The battery is let down from above through an opening in the drone's belly, and stands upright with its lower 137 mm below it. This part is the floor and both side walls of its cage. Datum: the pack's centre for x (forward) and y, the belly's underside for z.

- Pack: 4.7 kg, x -40 to 48, y ±76, foot at z -137 on 4 mm rubber pads.
- Two 7 mm power leads climb beside the pack on each side.
- M3 threads in the belly at x 14 and 42, y ±98.5.
- The rear legs' tops fill x -52 to 3, from y 89 outward.
- End panels, outer faces at x -44 and 52, are riveted to the walls at x -33.5 and 41.5, z -32.5 and -128.5.
- Floor holes: socket, M3 at x 0, y ±20; pack guides, 2.9 mm screws at x -28 and 36, y ±79.6.

Flying empty at full thrust, the aircraft pulls 3.4 g. Spray mist; 600 a year.

One strip of 1.5 mm 5052, laser cut and bent into a U with outward lips, makes floor, walls and hangers without a joint.

The walls' outer faces stand at y 88. That leaves 10.5 mm beside the pack for the 7 mm leads, and 1 mm to the rear legs. The legs also take the place of the lips' rear half, so the lips run only from x 4 forward, 48 mm long, and the upper edge of each wall is cut back behind them.

The load is 4.7 x 9.81 x 3.4 = 157 N, or 78 N a side. It acts 11.25 mm from the screws and bends a lip to 78 x 11.25 / 18 = 49 MPa on average. The pack hangs behind the screws, so each rear one takes 78 x 52 / 38 = 107 N, and the lips' front ends press up on the belly.

Four-sided openings lighten the walls and leave slanted bars between them. The floor stays closed apart from screw holes. The sheet is anodised.

CAD program (CadQuery, mm):

```python
"""Cage cradle. x forward, y left, z up; the brief's datum lies at x -142, y 0, z 268.5."""

import cadquery as cq

SIDES = (1, -1)  # left, right
CLEAR = {3: 3.4, 4: 4.5, 5: 5.5, 6: 6.6}
ARM_Z = 295
FRAME_H, FRAME_Y, PLATE_T = 50, 133, 1.5
FRAME_LOW = ARM_Z - FRAME_H / 2
BELLY_Z = FRAME_LOW - PLATE_T
BATTERY_X = -142
BATTERY_SOCKET = (28, 60, 14)
CAGE_X, CAGE_Y, CAGE_LOW, CAGE_T = (-186, -90), 88, 126, 1.5
CAGE_LIP, CAGE_LIP_X, CAGE_SCREWS = 18, -138, [(-128, 98.5), (-100, 98.5)]
PANEL_Z = (130, 264)
RIVET_IN = 10.5
RIVET_Z = (140, 236)
CRADLE_HOLES = [shape for z in (140, 170, 200, 230) for shape in ([(-166, z), (-138, z), (-152, z + 22), (-166, z + 22)], [(-129, z), (-110, z), (-110, z + 22), (-143, z + 22)])]  # x, z
GUIDE_SCREW = (32, 79.6)

# The bent sheet; its inside radius is one thickness.
inside, outside = CAGE_T, 2 * CAGE_T
cradle = (
    cq.Workplane("YZ", origin=(CAGE_X[0], 0, 0))
    .moveTo(0, CAGE_LOW)
    .lineTo(CAGE_Y - outside, CAGE_LOW)
    .tangentArcPoint((outside, outside))
    .lineTo(CAGE_Y, BELLY_Z - CAGE_T - inside)
    .tangentArcPoint((inside, inside))
    .lineTo(CAGE_Y + CAGE_LIP, BELLY_Z - CAGE_T)
    .lineTo(CAGE_Y + CAGE_LIP, BELLY_Z)
    .lineTo(CAGE_Y + inside, BELLY_Z)
    .tangentArcPoint((-outside, -outside))
    .lineTo(CAGE_Y - CAGE_T, CAGE_LOW + CAGE_T + inside)
    .tangentArcPoint((-inside, -inside))
    .lineTo(0, CAGE_LOW + CAGE_T)
    .close()
    .extrude(CAGE_X[1] - CAGE_X[0])
    .mirror("XZ", union=True)
)

# clears the rear legs
cradle = cradle.cut(
    cq.Workplane("XY", origin=(CAGE_X[0], -FRAME_Y, PANEL_Z[1]))
    .box(CAGE_LIP_X - CAGE_X[0], 2 * FRAME_Y, BELLY_Z - PANEL_Z[1], centered=False)
)

for shape in CRADLE_HOLES:
    cradle = cradle.cut(
        cq.Workplane("XZ").polyline(shape).close().extrude(FRAME_Y, both=True).edges("|Y").fillet(3)
    )

rivets = [(x, z) for x in (CAGE_X[0] + RIVET_IN, CAGE_X[1] - RIVET_IN) for z in RIVET_Z]
cradle = cradle.cut(
    cq.Workplane("XZ").pushPoints(rivets).circle(3.2 / 2).extrude(CAGE_Y, both=True)
)

lip_screws = [(x, side * y) for x, y in CAGE_SCREWS for side in SIDES]
cradle = cradle.cut(
    cq.Workplane("XY", origin=(0, 0, BELLY_Z))
    .pushPoints(lip_screws)
    .circle((CLEAR[3] + 0.4) / 2)
    .extrude(-CAGE_T)
)

battery_screws = [(BATTERY_X, side * BATTERY_SOCKET[1] / 3) for side in SIDES]
cradle = cradle.cut(
    cq.Workplane("XY", origin=(0, 0, CAGE_LOW))
    .pushPoints(battery_screws)
    .circle((CLEAR[3] + 0.4) / 2)
    .extrude(CAGE_T)
)

cradle = cradle.cut(
    cq.Workplane("XY", origin=(sum(CAGE_X) / 2, 0, CAGE_LOW))
    .rarray(2 * GUIDE_SCREW[0], 2 * GUIDE_SCREW[1], 2, 2)
    .circle(CLEAR[3] / 2)
    .extrude(CAGE_T)
)

result = cradle
```
